We need the base of a hand-driven vacuum manipulator. It closes a CF100 chamber port and carries the whole unit.

Take the sealing face as zero, with up pointing away from the chamber.
- Chamber: standard CF100 copper gasket, 152 mm flange, 16 screws of 5/16 inch on 130.3 mm.
- Centre: a 316L tube, 38.05 mm outside with a 1.4 mm wall, comes from above and ends 1.2 mm up.
- Five port necks, 17.95 mm outside with a 1 mm wall, on a radius of 44.45 mm at 0, -45, -90, -135 and -180 degrees. They end 4 mm up. Round each, a CF16 bolt ring, 33.8 mm outside and 7.5 mm thick, is tacked to the top face.
- A steel foot, 101.6 mm wide and 19 mm thick, joins the rim at +90 degrees and brings a moment of about 33 N m.

All tube joints are permanent and tight to 1e-9 mbar l/s. The inside sees 1e-10 mbar, and the part is baked at 200 °C. We build 100 a year.

Permanent joints in ultra-high vacuum mean welding, so I choose 304L, whose low carbon suits it. The disc is turned to the CF100 outline, 152 x 20 mm, and drilled. Stock stays on the sealing side until foot and necks are welded on. The weldment is then stress relieved, and face, recess and knife edge are turned in one chucking, because weld pull would otherwise tilt the edge.

The centre tube is thin and the disc thick, so they would not melt alike. A groove 2.5 mm wide and 1.5 mm deep leaves a 1 mm lip round the 38.1 mm bore, ending level with the tube. The necks' welds lie 4 mm up in their 18 mm bores, clear of the gasket, and have no groove.

The 16 holes are 8.4 mm. Two grooves, 2.5 mm wide and 1 mm deep, cross the rim between screws so that helium can reach the gasket in a leak test.

The model, in OpenSCAD:

```openscad
// Base flange.

$fn = 96;
eps = 0.01;

EDGE = 0.5;
KNIFE_DEPTH = 0.65;
KNIFE_FLOOR = 1.2;
KNIFE_ANGLE = 20;
KNIFE_BACK = 0.2;
KNIFE_LAND = 0.1;  // the flat on the tip, where its height is gauged
BASE_D = 152;
BASE_T = 20;
BASE_RECESS = 120.6;
BASE_KNIFE = 115.3;
// for 5/16 twelve-point bolts: the ports leave no room for wider heads
BASE_BOLT_CIRCLE = 130.3;
BASE_BOLTS = 16;
BASE_BOLT_D = 8.4;
LEAK_GROOVE_W = 2.5;
LEAK_GROOVE_DEPTH = 1.0;
WELD_LIP = 1.0;
WELD_RELIEF_W = 2.5;
WELD_RELIEF_DEPTH = 1.5;
PORT_RADIUS = 44.45;
PORT_ANGLES = [0, -45, -90, -135, -180];
NECK_D = 18;
TUBE_D = 38.1;

SIDES = [-1, 1];

// The sections below are half outlines for turning: x is the radius, y the height.

module blank_section() {
    r = BASE_D / 2;
    polygon([
        [0, 0], [r - EDGE, 0], [r, EDGE],
        [r, BASE_T - EDGE], [r - EDGE, BASE_T], [0, BASE_T]
    ]);
}

// Section of a CF flange's recess with its knife edge, in the bottom face.
module gasket_recess(recess, knife) {
    outer = (knife + KNIFE_LAND) / 2;
    inner = (knife - KNIFE_LAND) / 2;
    wall_depth = KNIFE_DEPTH + (recess / 2 - outer) * tan(KNIFE_ANGLE);
    polygon([
        [0, -eps], [recess / 2, -eps], [recess / 2, wall_depth],
        [outer, KNIFE_DEPTH], [inner, KNIFE_DEPTH],
        [inner - KNIFE_BACK, KNIFE_FLOOR], [0, KNIFE_FLOOR]
    ]);
}

// Section of a through bore, countersunk at the top face.
module bore_section(d) {
    polygon([
        [0, -eps], [d / 2, -eps], [d / 2, BASE_T - EDGE],
        [d / 2 + EDGE + eps, BASE_T + eps], [0, BASE_T + eps]
    ]);
}

module turned_body() {
    rotate_extrude($fn = 192)
        difference() {
            blank_section();
            gasket_recess(BASE_RECESS, BASE_KNIFE);
            bore_section(TUBE_D);
            // A relief leaves a thin lip for the centre tube's weld, the last one, far from the knife edge
            translate([TUBE_D / 2 + WELD_LIP, -eps])
                square([WELD_RELIEF_W, KNIFE_FLOOR + WELD_RELIEF_DEPTH + eps]);
        }
}

module bolt_holes() {
    translate([0, 0, -eps])
        linear_extrude(BASE_T + 2 * eps)
            for (k = [0 : BASE_BOLTS - 1])
                rotate((k + 0.5) * 360 / BASE_BOLTS)
                    translate([BASE_BOLT_CIRCLE / 2, 0])
                        circle(d = BASE_BOLT_D);
}

module ports() {
    for (a = PORT_ANGLES)
        rotate([0, 0, a])
            translate([PORT_RADIUS, 0, 0])
                rotate_extrude()
                    bore_section(NECK_D);
}

module leak_grooves() {
    length = (BASE_D - BASE_RECESS) / 2 + 1;
    for (s = SIDES)
        translate([-LEAK_GROOVE_W / 2, s * (BASE_D + BASE_RECESS) / 4 - length / 2, -eps])
            cube([LEAK_GROOVE_W, length, LEAK_GROOVE_DEPTH + eps]);
}

difference() {
    turned_body();
    bolt_holes();
    ports();
    // Leak-check grooves
    leak_grooves();
}
```
